One plate carries both worm drives of a camera head. Coordinates are (left, up) from the crossing of the axes. The housing has M4 threads at (±74.5, −94) and (±74.5, 57), dowels at (±74.5, −70). Two worms' bearing blocks take M4 screws from behind at (±32, −87), (±32, −69), (43.5, ±32), (61.5, ±32), with dowels at (±32, −78) and (52.5, ±32); worm thrust reaches 860 N. All dowels are 4 mm. Motor brackets take M4 at (−50, −41.9), (−50, −17.9), shifting vertically to tension a belt, and at (−7.6, 50), (16.4, 50), shifting sideways. Pillars screw in from behind: M4 at (±60, −84), (±60, 46); M3 at (±55, −73), (±55, 7). An 8.5 mm grommet sits at (0, −58); seven leads pass around (−37, 40). Room is ±80.5 by −122 to 68. Yearly need: 300.

The plate has to hold each worm where its wheel expects it, so position matters more than strength. I cut it from 4.76 mm 6061-T6 plate by laser, 160 x 166 mm, then mill the dowel holes and slots, screw holes and threads in one set-up.

Each pair of dowels has one round hole and one slot 1 mm longer, pointing at the first. The round hole locates, the slot stops rotation, and small errors in pitch do not bind. Each worm's slot lies along its thrust, so one way a round dowel and its block's screws take the 860 N, and the other way only the friction of two M4 screws. Stainless A2-70 screws clamp with about 2.9 kN each, and 2 x 2.9 x 0.15 = 0.87 kN leaves no reserve. The block screws must therefore be class 8.8, tightened to 3 N m: at about 4 kN each they hold 1.2 kN.

The bracket holes are slots with 1.5 mm of travel each way: upright for one motor, level for the other. That is the belt adjustment.

The thickness gives M4 pillars almost seven turns of thread and M3 pillars over nine, so they need no nuts. A window of 34 x 33 mm with 6 mm corners passes the leads.

The part in FreeCAD (millimetres):

```python
"""Drive plate."""

import FreeCAD as App
import Part
from FreeCAD import Vector
from math import asin, cos, degrees, radians, sqrt

T5 = 4.76
CLEAR = {3: 3.4, 4: 4.5, 5: 5.5, 6: 6.6, 8: 9}
DOWEL, DOWEL_FIT = (4, 12), 0.02  # ISO 2338; its holes are reamed so much under or over size


def pairs(xs, ys):
    return [(x, y) for x in xs for y in ys]


def corners(x, y):
    return pairs((-x, x), (-y, y))


HEAD_SEAM = -68
PAN_SEAT = -124
TILT_SEAT = 80.5
PAN_HOUSING = 30
TILT_HOUSING = 12
ENCODER_RING = (30, 46, 6)
MODULE = 1.25
TEETH = 60
WORM_D = 18
LEAD_ANGLE = degrees(asin(MODULE / WORM_D))
WHEEL_D = MODULE * TEETH / cos(radians(LEAD_ANGLE))
WORM_DISTANCE = (WHEEL_D + WORM_D) / 2
WHEEL_HUB = 4
WHEEL_FACE = 12
MESH_AT = ENCODER_RING[2] + WHEEL_HUB + WHEEL_FACE / 2  # from a bearing housing's inner face
WORM_SPAN = 27
BLOCK = (13, 28, 10)
BLOCK_SCREW_YS = (-9, 9)
STEPPER_AT = 33
STEPPER_RISE = 28
STEPPER_FOOT_SCREWS = pairs((17,), (-12, 12))
HEAD_BELT_CENTRES = 48.58
STEPPER_OFFSET = sqrt(HEAD_BELT_CENTRES**2 - (WORM_DISTANCE + HEAD_SEAM + STEPPER_RISE) ** 2)
DRIVE_PLATE_Y, DRIVE_PLATE_Z, DRIVE_PLATE_SCREWS = 80, (-102, 64), pairs((-74.5, 74.5), (-94, 57))
DRIVE_PLATE_DOWELS = pairs((-74.5, 74.5), (-70,))
DOWEL_SLOT = 1
HEAD_COVER_SCREWS = pairs((-60, 60), (-84, 46))
HEAD_BOARD_HOLES = corners(55, 40)
HEAD_BOARD_AT = (0, -33)
HEAD_WINDOW = (34, 33)
HEAD_WINDOW_AT = (-37, 40.5)
SLIP_RING_Z = -58
SLIP_RING_HOLE = 8.5
SLIPPED = DOWEL[0] + DOWEL_FIT

# The plate's x and y are the head's y and z.
PAN_MESH_Z = PAN_SEAT + PAN_HOUSING + MESH_AT
TILT_MESH_Y = TILT_SEAT - TILT_HOUSING - MESH_AT
BLOCK_AT = WORM_SPAN + BLOCK[2] / 2
PAN_BLOCK_DOWELS = [(-BLOCK_AT, PAN_MESH_Z), (BLOCK_AT, PAN_MESH_Z)]
TILT_BLOCK_DOWELS = [(TILT_MESH_Y, BLOCK_AT), (TILT_MESH_Y, -BLOCK_AT)]
BLOCK_SCREWS = [(y, z + d) for y, z in PAN_BLOCK_DOWELS for d in BLOCK_SCREW_YS]
BLOCK_SCREWS += [(y + d, z) for y, z in TILT_BLOCK_DOWELS for d in BLOCK_SCREW_YS]
BRACKET_SCREWS = [(-STEPPER_AT - z, PAN_MESH_Z + STEPPER_OFFSET + y) for z, y in STEPPER_FOOT_SCREWS]
BRACKET_SCREWS += [(TILT_MESH_Y - STEPPER_OFFSET + y, STEPPER_AT + z) for z, y in STEPPER_FOOT_SCREWS]
HEAD_BOARD_POSTS = [(HEAD_BOARD_AT[0] + y, HEAD_BOARD_AT[1] + z) for y, z in HEAD_BOARD_HOLES]
BLOCK_DOWELS = PAN_BLOCK_DOWELS + TILT_BLOCK_DOWELS
DOWEL_SLOTS = [(DRIVE_PLATE_DOWELS[1], 0), (BLOCK_DOWELS[1], 0), (BLOCK_DOWELS[3], 90)]  # of two dowels, the second stands in a slot that points at the first
ROUND_DOWELS = [DRIVE_PLATE_DOWELS[0], *BLOCK_DOWELS[::2]]


def rounded_box(centre, width, height, radius):
    x, y = centre
    box = Part.makeBox(width, height, T5, Vector(x - width / 2, y - height / 2, 0))
    return box.makeFillet(radius, [e for e in box.Edges if e.BoundBox.ZLength > T5 / 2])


def slot(point, spacing, diameter, angle):
    """A slot through the plate, with its end centres so far apart."""
    a, r = spacing / 2, diameter / 2
    outline = [
        Part.LineSegment(Vector(-a, -r, 0), Vector(a, -r, 0)),
        Part.Arc(Vector(a, -r, 0), Vector(a + r, 0, 0), Vector(a, r, 0)),
        Part.LineSegment(Vector(a, r, 0), Vector(-a, r, 0)),
        Part.Arc(Vector(-a, r, 0), Vector(-a - r, 0, 0), Vector(-a, -r, 0)),
    ]
    solid = Part.Face(Part.Wire([c.toShape() for c in outline])).extrude(Vector(0, 0, T5))
    solid.Placement = App.Placement(Vector(*point, 0), App.Rotation(Vector(0, 0, 1), angle))
    return solid


def holes(places, diameter):
    """Plain through holes; a tapped hole is drawn at the thread's diameter."""
    return [Part.makeCylinder(diameter / 2, T5 + 2, Vector(x, y, -1)) for x, y in places]


plate = rounded_box((0, sum(DRIVE_PLATE_Z) / 2), 2 * DRIVE_PLATE_Y, DRIVE_PLATE_Z[1] - DRIVE_PLATE_Z[0], 4)

cuts = [rounded_box(HEAD_WINDOW_AT, *HEAD_WINDOW, 6)]  # the head board's leads pass here
for k, point in enumerate(BRACKET_SCREWS):  # slots to tighten the belts
    cuts.append(slot(point, 3, CLEAR[4], 90 if k < 2 else 0))
cuts += holes([(0, SLIP_RING_Z)], SLIP_RING_HOLE)

for point, angle in DOWEL_SLOTS:
    cuts.append(slot(point, DOWEL_SLOT, SLIPPED, angle))
cuts += holes(ROUND_DOWELS, SLIPPED)
cuts += holes(DRIVE_PLATE_SCREWS + BLOCK_SCREWS, CLEAR[4])
cuts += holes(HEAD_COVER_SCREWS, 4)
cuts += holes(HEAD_BOARD_POSTS, 3)

result = plate.cut(cuts)
Part.show(result)
```
